A welding robot's connector box is closed at the back by a flat steel panel, and this piece seals the joint against dust and splashes to IP54. Measured from the middle of the opening, the box rim is 330 mm wide and 159 mm high, with corners of 14 mm radius. The rim is 5 mm wide; at six M5 screws, at (±155, ±69) and (0, ±71) mm, it widens to reach 6.5 mm inward of each screw's centre. The panel covers the whole rim, and the joint may be up to 1 mm thick. Nothing may hang far into the opening, where leads are drawn past. The panel comes off for service. We need 300 a year.

The joint is flat, milled on one side and plain plate on the other, so a thin sheet gasket is enough. I use oiled gasket paper, 0.5 mm thick. Laser cutting needs no die, which suits 300 a year and lets the outline follow the rim.

The strip is 5 mm wide and starts 0.5 mm inside the rim's edge, so that it doesn't show or catch; it overhangs the opening by only about that much. A 5 mm strip can't hold a 5.5 mm screw hole, so it widens to an eye of 8 mm radius round each screw. That leaves about 5 mm of paper round the hole, of which 1.5 mm overhangs the rim on the inner side. The eyes also let the screws locate the gasket while the panel is offered up. It is one closed piece, with no joints to leak at the corners.

The part in FreeCAD (millimetres):

```python
"""Panel gasket."""

import FreeCAD as App
import Part
from FreeCAD import Vector

GASKET = 0.5
CLEARANCE = 5.5
BOX_Y = 165
BOX_Z = (6, 165)
HALF_Z = (BOX_Z[1] - BOX_Z[0]) / 2
CORNER = 14
SCREW = 5


def corners(x, y):
    return [(x, y), (-x, y), (-x, -y), (x, -y)]


def oblong(inset):
    """A slab with rounded corners, set in from the outline of the box."""
    x, y = BOX_Y - inset, HALF_Z - inset
    slab = Part.makeBox(2 * x, 2 * y, GASKET, Vector(-x, -y, 0))
    upright = [e for e in slab.Edges if e.BoundBox.ZLength > GASKET / 2]
    return slab.makeFillet(CORNER - inset, upright)


def scallop(x, y, r):
    """A notch round a screw, open to the rim."""
    cx, cy = BOX_Y - CORNER, HALF_Z - CORNER
    nearest = Vector(max(-cx, min(cx, x)), max(-cy, min(cy, y)), 0)
    centre = Vector(x, y, 0)
    out = (centre - nearest).normalize()
    side = Vector(-out.y, out.x, 0)
    way = out * 12
    a, b = centre + side * r, centre - side * r
    arc = Part.Arc(a, centre - out * r, b).toShape()
    sides = Part.makePolygon([b, b + way, a + way, a])
    return Part.Face(Part.Wire([arc] + sides.Edges)).extrude(Vector(0, 0, GASKET))


screws = corners(BOX_Y - 10, 69) + [(0, 71), (0, -71)]

# The opening stops short of the eyes round the screws
opening = oblong(5.5).cut([scallop(x, y, SCREW + 3) for x, y in screws])
holes = [Part.makeCylinder(CLEARANCE / 2, GASKET + 2, Vector(x, y, -1)) for x, y in screws]
strip = oblong(0.5).cut(opening).cut(holes)

result = strip.removeSplitter()
Part.show(result)
```
